An emergency stop button on top of a mobile surgical cart must not be pressed by a leaning elbow or a tray, yet a hand must reach it at once. Design the guard round it; 40 are needed a year. The button's 22 mm threaded shank passes a 22.3 mm hole in a 1.9 mm panel. Measured from the underside of the button's 28 mm flange, the 32 mm head spans 14 to 24 mm up, and the thread runs 17 mm down to take a 3 mm nut. The guard is wiped with disinfectant and must take knocks from people passing.

The button can hold its own guard, so the guard has a 3 mm floor with a 22.4 mm hole, clamped between flange and panel. Floor, panel and nut use 8 mm of the 17 mm thread.

The floor raises the button's top to 27 mm above the panel. A wall 36 mm high would hold a flat object 9 mm above the button. A bent elbow is not flat: taken as a ball of 25 mm radius, it sinks 14 mm into the 44 mm opening with its rounded rim, 5 mm too far, and presses the button. So the wall is 45 mm high, and the elbow stops 4 mm above the button. The wall leans outward, from 46 to 50 mm across, and leaves about 5 mm round the head.

Two opposite scallops, 28 mm wide with a round bottom, cut the wall down to 17 mm, level with the underside of the head. A finger comes in there and presses the head, or two fingers reach it from above, 18 mm down the 44 mm opening; a palm, some 85 mm wide, does not fit between the scallop's sides and stays on top of the wall. An elbow can also come down beside the guard. Between sides 38 mm apart, which would let two fingers in, the same ball reaches over 8 mm in over the head and presses its edge. Sides 28 mm apart stop it about level with that edge, and it passes the head without touching.

Below the scallops, floor and wall form a cup 14 mm deep, which if closed would hold disinfectant round the button where a cloth hardly reaches. A drain slot under each scallop, 6 mm wide and 5 mm high, goes through the wall, level with the top of the floor.

PA12 printed from powder needs no tool for 40 pieces, and a 3 mm wall takes knocks. Yellow paint sets off the red head.

The model, in build123d:

```python
"""Stop guard. z = 0 is the panel's top, 3 mm below the underside of the button's flange."""

import math
from build123d import *

ADD = Mode.ADD
CUT = Mode.SUBTRACT
NEAR = (0, -1, 0)
HOME = Location()


def outline(corners, plane=Plane.XY):
    """A closed sketch through corners (a, b) or (a, b, radius)."""
    spots = [Vector(*c[:2]) for c in corners]
    bends = []
    for k, spot in enumerate(spots):
        radius = corners[k][2] if len(corners[k]) > 2 else 0
        back, on = (spots[k - 1] - spot).normalized(), (spots[(k + 1) % len(spots)] - spot).normalized()
        half = math.radians(back.get_angle(on)) / 2
        run = radius / math.tan(half)
        crown = spot + (back + on).normalized() * (radius / math.sin(half) - radius) if radius else None
        bends.append((spot + back * run, crown, spot + on * run))
    return plane * closed(bends)


def closed(bends):
    """The face within arcs (start, crown, end) that straight lines join; a sharp corner has no crown."""
    edges = []
    for (start, crown, end), following in zip(bends, bends[1:] + bends[:1]):
        if crown is not None:
            edges.append(Edge.make_three_point_arc(start, crown, end))
        if (following[0] - end).length > 1e-6:
            edges.append(Edge.make_line(end, following[0]))
    return Face(Wire(edges))


def turned(profile, at=HOME, mode=ADD):
    """Revolves a profile of (radius, z) about the z axis."""
    revolve(at * outline(profile, Plane.XZ), Axis.Z.located(at), mode=mode)


with BuildPart() as piece:
    turned([(11.2, 0), (23, 0), (25, 45, 1), (22, 45, 1), (20, 3), (11.2, 3)])
    side = Plane.XZ.offset(-30)
    scallops = outline([(-14, 17, 14), (14, 17, 14), (14, 46), (-14, 46)], side)  # too narrow for an elbow to reach the head
    drains = outline([(-3, 3), (3, 3), (3, 8), (-3, 8)], side)  # level with the top of the floor
    for cut in (scallops, drains):
        extrude(cut, 60, dir=NEAR, mode=CUT)

result = piece.part
```
